- In a robot's wrist this part carries a bevel pinion's shaft, and at the same time is one of the two journals on which the wrist tilts.
- Datum: the wrist's centre, outward along the tilt axis.
- Tilting body: seat at 37 mm with a 54 mm bore, four M4 threads on a 67 mm circle, in a recess 79 mm across.
- Shaft: two sealed 6002 bearings (15 x 32 x 9), at 30 to 39 and 47 to 56 mm. They go in from outside and must stay put.
- A 6808 bearing (40 x 52 x 7), sealed both sides, in the fork lies from 52 to 59 mm.
- The part goes in through an 80 mm hole in the fork. A pulley starts at 62 mm.
- Radial load at the fork about 700 N. Gear grease inside must not leak.
- 400 a year.

Two bearing fits lie one inside the other here: a 32 mm bore inside a 40 mm journal. That leaves a 4 mm wall, and about 3.2 mm over the circlip groove. I chose C45 steel so that this thin ring keeps its size under a pressed bearing. It is turned and drilled, and the journal is ground.

One straight 32 mm bore takes both shaft bearings. The inner one rests on a 3 mm lip, and a circlip groove at 56 mm holds the outer one.

The journal starts at a 42.5 mm shoulder at 52 mm, which places the fork's bearing. The bearing's inner ring is only some 43 mm across at its face; a 45 mm shoulder would be about 2 mm larger, and the steel would rub on the seal. In the corner a relief for the grinding wheel, 1 mm wide and 0.2 mm deep, is turned into the journal. Without it the wheel leaves a rounded corner, and the bearing, whose own corner is only 0.3 mm, may not sit against the shoulder. The wall under the relief is still 3.8 mm. The journal ends at 60.5 mm, 1.5 mm short of the pulley.

The flange is 77 mm across, so it passes the 80 mm hole, and 5 mm thick, with four M4 holes. A short 54 mm pilot centres the part in the body; an O-ring groove round it keeps the grease in.

The part in CadQuery (millimetres):

```python
"""Pinion housing."""

import cadquery as cq

CLEAR = {3: 3.4, 4: 4.5, 5: 5.5, 6: 6.6, 8: 9, 10: 11}  # ISO 273, medium
LEAD = 0.5  # lead-in chamfer of bores and spigots
FIT = 0.04  # play of a pilot in its bore; it comes off the shaft

GROOVE = (2.8, 1.6)
B6002 = (15, 32, 9)
B6808 = (40, 52, 7)
CAP_BEARING_Y, CAP_JOURNAL = 52, B6808[0] + 0.02  # an m6 journal
JOURNAL_RELIEF = (1, 0.2)  # for the grinding wheel, at the journal's shoulder: width, depth
TILT_CHAMBER = 27
QUILL_SEAT, QUILL_FLANGE = -37, (77, 5)  # of this housing, the quill; the seat is on the tilting body's Y, which points inward, so 37 mm outward is -37; the flange's diameter and thickness
QUILL = (27, 31, 42.5, 60.5)  # its inner end, where its pilot begins, its shoulder's diameter (it keeps clear of the bearing's seal), its outer end
QUILL_BORE = 2 * TILT_CHAMBER
QUILL_HOLES = (67, 4, 45)  # bolt circle, count, first angle
QUILL_RING = 34  # the O-ring round its pilot
SHAFT_BEARINGS = (30, 47)
CIRCLIP = (33.7, 1.3, 1.2, 27)  # DIN 472, 32: groove, its width, thickness, free bore
CIRCLIP_AT, BEARING_SHOULDER = SHAFT_BEARINGS[1] + B6002[2], 28.5


def quill_profile():
    (inner, pilot, shoulder, outer), (flange, thick), (wide, deep), seat = QUILL, QUILL_FLANGE, JOURNAL_RELIEF, -QUILL_SEAT
    p, journal, bore = (QUILL_BORE - FIT) / 2, CAP_JOURNAL / 2, B6002[1] / 2
    return [
        (BEARING_SHOULDER / 2, inner),
        (bore + 4, inner),
        (bore + 4, pilot),
        (p - LEAD, pilot),
        (p, pilot + LEAD),
        (p, seat),
        (flange / 2, seat),
        (flange / 2, seat + thick),
        (shoulder / 2, seat + thick),
        (shoulder / 2, CAP_BEARING_Y),
        (journal - deep, CAP_BEARING_Y),
        (journal - deep, CAP_BEARING_Y + wide),
        (journal, CAP_BEARING_Y + wide),
        (journal, outer - LEAD),
        (journal - LEAD, outer),
        (bore + LEAD, outer),
        (bore, outer - LEAD),
        (bore, SHAFT_BEARINGS[0]),
        (BEARING_SHOULDER / 2, SHAFT_BEARINGS[0]),
    ]


quill = cq.Workplane("XZ").polyline(quill_profile()).close().revolve(360, (0, 0, 0), (0, 1, 0))

circlip_groove = cq.Workplane("XY", origin=(0, 0, CIRCLIP_AT)).circle(CIRCLIP[0] / 2).extrude(CIRCLIP[1])

r = QUILL_BORE / 2
ring_groove = (
    cq.Workplane("XY", origin=(0, 0, QUILL_RING - GROOVE[0] / 2))
    .circle(r)
    .circle(r - GROOVE[1])
    .extrude(GROOVE[0])
)

bolt_circle, count, start = QUILL_HOLES
holes = (
    cq.Workplane("XY", origin=(0, 0, -QUILL_SEAT))
    .polarArray(bolt_circle / 2, start, 360, count)
    .circle(CLEAR[4] / 2)
    .extrude(QUILL_FLANGE[1])
)

result = quill.cut(circlip_groove).cut(ring_groove).cut(holes)
```
